The back of our spraying drone ends in a bare aluminium cross member with exposed edges and four bolt heads. Cover it, so that it looks finished, doesn't snag hoses and can be wiped clean.

Measure from the centre of the member's rear face, which is 90 mm high. Plates 3 mm thick lie on it from x ±83.5 outward, flush with the frame's corners as far as ±131. On them sit M6 screw heads at (±97, ±34), 10 mm across and standing 9 mm off the member.

For fixing there are two 2.9 mm pilot holes at (±45, 0) in the member's 1.8 mm wall, for 3.5 mm tapping screws. Their heads are 6.6 mm across.

It sees sun, rain and spray from 0 to 45 °C and carries no load. Water must not stay inside. Volume is 30,000 a year.

Sun and spray decide the material: ASA keeps its colour and toughness outdoors. It is injection moulded with a 2.5 mm wall.

The cover is a shallow tray, 244 × 90 mm and 22 mm deep. Its sides slope at 12°, so it leaves the mould easily and sheds hoses. Even with that slope, about 2 mm remains between the wall and the outer edge of the bolt heads.

The fixing holes are in the member itself, 3 mm lower than the plates. Two screw wells therefore reach 3.6 mm below the rim and rest on the member. The rim then hangs 0.6 mm clear of the plates: it can't rock on them, and water runs out under it. Each well has a 2.5 mm floor with a 4.1 mm hole, and is about 10 mm wide at the bottom for the screw's head.

Five slots, 50 × 4 mm, open the rear face between the wells.

The model, in FreeCAD:

```python
"""Tail cover. z = 0 is its rim, 3.6 mm behind the cross member's rear face; z points to the rear and y up.
The rim clears the plates; the two screw wells reach down to the cross member."""

import FreeCAD as App
import Part
from FreeCAD import Vector
from math import cos, radians, tan

WALL = 2.5
INSIDE_R = WALL / 2
TAPPING_D = 3.5
CROSS_H = 90
FORK = 3
TAIL_SCREW_X, TAIL_LIFT = 45, FORK + 0.6


def pad(w, l, r, z=0, y=0):
    """Outline of a rectangle with corners of radius r, at height z."""
    arcs = []
    for i, (sx, sy) in enumerate([(1, 1), (-1, 1), (-1, -1), (1, -1)]):
        centre = Vector(sx * (w / 2 - r), y + sy * (l / 2 - r), z)
        arcs.append(Part.makeCircle(r, centre, Vector(0, 0, 1), 90 * i, 90 * i + 90))
    edges = []
    for i, arc in enumerate(arcs):
        following = arcs[(i + 1) % 4]
        edges += [arc, Part.makeLine(arc.valueAt(arc.LastParameter),
                                     following.valueAt(following.FirstParameter))]
    return Part.Wire(edges)


def body(inset=0):
    """The cover's tapered block, with its sides and top moved in by inset."""
    height = 22 - inset
    low = inset / cos(radians(12))
    high = low + height * tan(radians(12))
    outlines = [pad(244 - 2 * d, CROSS_H - 2 * d, 16 - d, z) for d, z in [(low, 0), (high, height)]]
    block = Part.makeLoft(outlines, True, True)
    top_edges = [e for e in block.Edges if e.CenterOfMass.z > height - 0.01]
    return block.makeFillet(9 - inset, top_edges)


def cone(d, z0, z1, draft, at):
    """Bosses or cored holes that narrow by the draft from z0 to z1."""
    radii = [d / 2, d / 2 - abs(z1 - z0) * tan(radians(draft))][::1 if z1 > z0 else -1]
    return [Part.makeCone(*radii, abs(z1 - z0), Vector(x, y, min(z0, z1))) for x, y in at]


TAIL_SCREWS = [(-TAIL_SCREW_X, 0), (TAIL_SCREW_X, 0)]

cover = body().cut(body(WALL))
cover = cover.multiFuse(cone(15.4, 21, -TAIL_LIFT, 1.5, TAIL_SCREWS)).removeSplitter()
cover = cover.cut(cone(11, 22, WALL - TAIL_LIFT, 1.5, TAIL_SCREWS))
cover = cover.makeFillet(INSIDE_R, [e for e in cover.Edges if len(e.Vertexes) == 1])
cover = cover.cut([Part.makeCylinder((TAPPING_D + 0.6) / 2, WALL, Vector(x, y, -TAIL_LIFT))
                   for x, y in TAIL_SCREWS])
cover = cover.cut([Part.Face(pad(50, 4, 1.9, 22, y)).extrude(Vector(0, 0, -WALL))
                   for y in range(-20, 21, 10)])       # these air the inside; water drains under the rim

result = cover
Part.show(result)
```
